On a therapy glove, air bellows sit between small anchors along each finger. This part closes an anchor from above and keeps the bellows' necks in place. 130,000 a year, fitted by hand without tools.

Datum: middle of the anchor's underside, y along the finger, z up. The seat below is 18 long and 16 wide at z = 0, its sides leaning in 7°, with its floor top at z = 2. At each end it has a cradle 10.4 wide and 1.5 thick, up to z = 9. Two spring arms, 7.2 long at the foot and narrowing 2° a side, rise at the flanks. Their hooks point inward to x = ±3.6 at z = 15, and the undersides rise 15° outward.

Necks of 8 mm lie on the axis at z = 9, with an 8.8 bead starting 1.6 inside each end. In 5 of a glove's 13 anchors the rear end takes a 6 mm air tube instead of a neck, and the tube's fitting passes a pull on it to the rear end wall from inside. Fittings inside reach z = 13.8 within 1.5 of the centre plane. The bellows push with up to 10.3 N and pull with 4.7 N along y.

It snaps under the two arms, so it needs ledges for their hooks. Each ledge reaches x = 4.3, which is 0.7 mm under the hook, and its top follows the 15° slope. Lifting the cover then draws the arms inward instead of spreading them. A lead-in below opens the arms as the cover is pressed down. The ledges start at x = 2.3, leaving 4.6 mm between them for the tall fittings.

ABS, injection moulded, is stiff and cheap at 130,000 a year. Sides and roof are 1.2 mm. The end walls are 1.5, because the neck's bead pulls against them from behind.

The outside continues the seat's 7° lean up to z = 17. Slots with 0.12 mm of play let the arms finish flush with it. Each end wall has an 8.1 mm arch over the neck, and below the axis it opens to clear the cradle. The mould reaches the tops of the ledges through the arm slots, so no slide is needed.

The part in CadQuery (millimetres):

```python
"""Anchor cover."""

import math
import cadquery as cq


def tan(degrees):
    return math.tan(math.radians(degrees))


ANCHOR_W, ANCHOR_L, ANCHOR_H, ANCHOR_R, ANCHOR_LEAN = 16, 18, 17, 2.5, 7
ANCHOR_WALL, ANCHOR_END, ANCHOR_FLOOR = 1.2, 1.5, 2
AIR_Z = 9  # the necks' axis over the anchor's underside
ARM_L = 7.2
ARM_TIP = 3.6
ARM_TAPER = 2
SEAM = 0.12
HOOK_Z, HOOK_PLAY, BARB, UNDERCUT = 15, 0.03, 0.7, 15  # hook and ledge are undercut, so that a lift on the cover draws the arms in
CRADLE_W = 10.4
NECK_D = 8


def tapered(half_w, half_l, z0, z1, lean_w, lean_l):
    """A block about the z axis whose sides lean in by these angles, from its sizes at z = 0."""
    (w0, l0), (w1, l1) = [(2 * (half_w - z * tan(lean_w)), 2 * (half_l - z * tan(lean_l))) for z in (z0, z1)]
    return (
        cq.Workplane("XY", origin=(0, 0, z0))
        .rect(w0, l0)
        .workplane(offset=z1 - z0)
        .rect(w1, l1)
        .loft(ruled=True)
    )


def anchor_form(wall=0.0, end=0.0):
    half, high = ANCHOR_W / 2 - wall, ANCHOR_H - wall
    top = half - high * tan(ANCHOR_LEAN)
    return (
        cq.Workplane("XZ")
        .polyline([(-half, 0), (half, 0), (top, high), (-top, high)])
        .close()
        .extrude(ANCHOR_L, both=True)
        .edges("|Y and >Z")
        .fillet(ANCHOR_R - wall)
        .intersect(tapered(ANCHOR_W, ANCHOR_L / 2 - end, -1, ANCHOR_H + 1, 0, 0.6))
    )


def arm_zone(play=0.0):
    """The two rooms that the snap arms stand in; the inner face of each is at ARM_TIP."""
    zone = tapered(ANCHOR_W, ARM_L / 2 + play, 0, ANCHOR_H + 1, 0, ARM_TAPER)
    return zone.cut(cq.Workplane("XY").box(2 * (ARM_TIP - play), 2 * ANCHOR_L, 4 * ANCHOR_H))


def hook_line(x):
    """A point on the underside of a hook."""
    return x, HOOK_Z + (x - ARM_TIP) * tan(UNDERCUT)


def neck_hole():
    return cq.Workplane("XZ", origin=(0, 0, AIR_Z)).circle(NECK_D / 2 + 0.05).extrude(ANCHOR_L, both=True)


roof, ledge, low = ANCHOR_H - ANCHOR_WALL, ARM_TIP + BARB, HOOK_Z - 1.6
face = [(x, z - HOOK_PLAY) for x, z in map(hook_line, (ledge, ARM_TIP - SEAM))]

# the ledges that the arms snap over, with a lead-in below
snap = (
    cq.Workplane("XZ")
    .polyline([(2.3, roof), (2.3, low), (ledge - 1, low), (ledge, HOOK_Z - 0.4), *face, (ARM_TIP - SEAM, roof)])
    .close()
    .extrude(ARM_L / 2 - 0.6, both=True)
)

cover = (
    anchor_form()
    .cut(cq.Workplane("XY").box(2 * ANCHOR_W, 2 * ANCHOR_L, 2 * ANCHOR_FLOOR))
    .cut(anchor_form(ANCHOR_WALL, ANCHOR_END))
    .cut(arm_zone(SEAM))
    .cut(neck_hole())
    .cut(tapered(CRADLE_W / 2 + SEAM, ANCHOR_L, 0, AIR_Z, 0.6, 0))
    .union(snap)
    .union(snap.mirror("YZ"))
)

result = cover
```
